The wheel hub of a robot mower holds a planetary stage, and this is the internal gear that turns the hub: 100,000 a year. Three planets with 42 teeth, module 1, 20 degrees, 7.5 mm wide, turn on fixed pins 31.5 mm from the axis. The gear sits in a die-cast aluminium hub with a 116 mm bore that ends at a shoulder; inside the shoulder the hub is open to 112.6 mm. Measured from the shoulder, the planets lie between 0.5 and 8 mm on the open side. Behind it, starting 0.3 mm deep, the hub has two pairs of cast stops between radii 53.9 and 57.5, each pair leaving a gap of 8 degrees, on opposite sides; the floor is 5.5 mm deep, and the gaps measure 8 degrees there and widen toward the shoulder by the stops' draft of 1.5 degrees on each side. Peak torque is 10 N m in both directions, and the hub may warm by 40 degrees. The gear runs greased in a sealed space.

Planets at 31.5 mm with a pitch radius of 21 call for a pitch radius of 52.5, so 105 teeth. Shaping that many internal teeth 100,000 times a year is slow, and broaching, though quick, leaves the rest of the blank to be machined; pressing and sintering gives the whole shape in one stroke, and only the rim is ground afterwards.

The rim is 116.08 mm, a press fit of 0.08 in the bore. Aluminium grows more than steel: (23 − 12) × 10⁻⁶ × 116 × 40 = 0.05 mm when warm, which leaves 0.03. I don't trust that with the torque, so two lugs drop into the gaps between the hub's stops, whose draft leaves a lug 0.09 mm of play on each side at its end. At 55 mm radius each takes 10 / 0.055 / 2 = 91 N. The lugs' sides have no draft, so they touch the stops first along a 2.2 mm edge at their ends. At its yield point of about 160 MPa the cast aluminium needs 91 / 160 / 2.2 = 0.26 mm of width there, for which it flattens by 0.26 × tan 1.5° = 0.007 mm, and then it bears the load.

The gear is 8 mm wide, so it covers the planets. The tooth roots lie at 53.7 mm, 0.2 beyond the planets' tips, and leave 4.3 mm of rim behind them.

If the lugs started at 53.9 mm like the stops, with a flat inner side, the punch would have a web of only 0.07 to 0.2 mm between a lug's pocket and the tooth roots, and that breaks. So the lugs reach in to the teeth, and the teeth run on through the lugs' full 2.5 mm, so that the toothed core rod forms their inner sides. There each lug ends in whole teeth, three on one and two on the other, because a lug's side that cuts a tooth lengthwise would leave a feather edge on the punch. With their roots at 53.7 mm, these teeth clear the stops by 0.2.

The part in build123d (millimetres):

```python
"""Ring gear."""

import math
from functools import cache
from build123d import *

HUB_BORE = 116
MODULE = 1
RING = 105
GEAR_Z = 29.5
RING_LUGS, RING_LUG = (0, 180), (53.9, 56.1, 4)  # angles; radii between which they meet the hub's stops, and half angle
LUG_TEETH = (3, 2)  # whole teeth in which each lug ends
RING_TOP = GEAR_Z + 8


def tan(degrees):
    return math.tan(math.radians(degrees))


def polar(r, degrees):
    return r * math.cos(math.radians(degrees)), r * math.sin(math.radians(degrees))


def outline(corners, z=0, inset=0):
    """A closed line through rounded corners, moved inward by inset."""
    points = [Vector(c[0], c[1], z) for c in corners]
    turn = math.copysign(1, sum(p.cross(q).Z for p, q in zip(points, points[1:] + points[:1])))
    bends = []
    for k, p in enumerate(points):
        a, b = (p - points[k - 1]).normalized(), (points[(k + 1) % len(points)] - p).normalized()
        p += Vector(-a.Y - b.Y, a.X + b.X) * (turn * inset / (1 + a.dot(b)))
        r, half = (*corners[k], 0)[2], math.acos(a.dot(b)) / 2
        r = r and max(r - math.copysign(1, a.cross(b).Z) * turn * inset, 0.4)
        bends.append((p - a * r * math.tan(half), p + (b - a).normalized() * r * (1 / math.cos(half) - 1), p + b * r * math.tan(half)))
    edges = []
    for bend, following in zip(bends, bends[1:] + bends[:1]):
        if (bend[0] - bend[2]).length > 1e-6:
            edges.append(Edge.make_three_point_arc(*bend))
        edges.append(Edge.make_line(bend[2], following[0]))
    return Wire(edges)


def prism(corners, z0, z1, inset=0, draft=1, on=Plane.XY, past=0):
    """An outline extruded from z0 to z1, narrowing by draft; past carries it on behind z0."""
    start = outline(corners, z0 - math.copysign(past, z1 - z0), inset - past * tan(draft))
    if not draft:
        return Solid.extrude(Face(start), (0, 0, z1 - start.center().Z)).moved(on.location)
    return Solid.make_loft([start, outline(corners, z1, inset + abs(z1 - z0) * tan(draft))], ruled=True).moved(on.location)


def post(d, z0, z1, at=(0, 0), draft=0.8, on=Plane.XY):
    """A round boss, or the pin that cores a hole: d across at z1, wider by draft toward z0."""
    base = Plane((*at[:2], z0), z_dir=(0, 0, z1 - z0))
    length = abs(z1 - z0)
    solid = Solid.make_cone(d / 2 + length * tan(draft), d / 2, length, base) if draft else Solid.make_cylinder(d / 2, length, base)
    return solid.moved(on.location)


def rod(d, z0, z1, at=(0, 0), on=Plane.XY):
    return post(d, z0, z1, at, 0, on)


def cut(*solids):
    add(list(solids), mode=Mode.SUBTRACT)


def teeth(count, z0, z1, tip=1.0, root=1.25, backlash=0.08, phase=0.0):
    """An involute spur gear of MODULE, 20 degrees, with a tooth at phase."""
    pitch = MODULE * count / 2
    base = pitch * math.cos(math.radians(20))
    involute = lambda r: math.tan(a := math.acos(min(base / r, 1))) - a
    half = lambda r: math.degrees((math.pi * MODULE / 2 - backlash) / (2 * pitch) + involute(pitch) - involute(r))
    radii = (pitch - root * MODULE, pitch, pitch + tip * MODULE)
    flanks = [[(*polar(r, phase + 360 * k / count + way * half(r)), z0) for r in radii[::-way]] for k in range(count) for way in (-1, 1)]
    edges = [e for f, g in zip(flanks, flanks[1:] + flanks[:1]) for e in (Edge.make_three_point_arc(*f), Edge.make_line(f[2], g[0]))]
    return Solid.extrude(Face(Wire(edges)), (0, 0, z1 - z0))


def sector(r0, r1, middle, half):
    return [polar(r0, middle - half), polar(r1, middle - half), polar(r1, middle + half), polar(r0, middle + half)]


def ring_lug(angle, count):
    """A lug's corners; inside the tooth roots it reaches to the middle of the spaces beside its count of whole teeth."""
    _, outer, half = RING_LUG
    root = MODULE * (RING / 2 + 1.2) - 0.01  # just inside the roots, so that cutting the teeth leaves no skin
    foot = sector(root - 3, root, angle, count * 180 / RING)
    return [*foot[:2], *sector(root, outer, angle, half), *foot[2:]]


@cache
def make_ring_gear(outside=HUB_BORE + 0.08):
    """Its lugs carry the torque into the hub shell, whose shoulder lies at GEAR_Z and whose open side is toward +z."""
    with BuildPart() as ring:
        add([rod(outside, GEAR_Z, RING_TOP), *[prism(ring_lug(a, n), GEAR_Z - 2.5, GEAR_Z + 1, 0, 0) for a, n in zip(RING_LUGS, LUG_TEETH)]])
        cut(teeth(RING, GEAR_Z - 3, GEAR_Z + 9, 1.2, 0.9, -0.08, 180 / RING))  # through the lugs as well
    return ring.part


result = make_ring_gear()
```
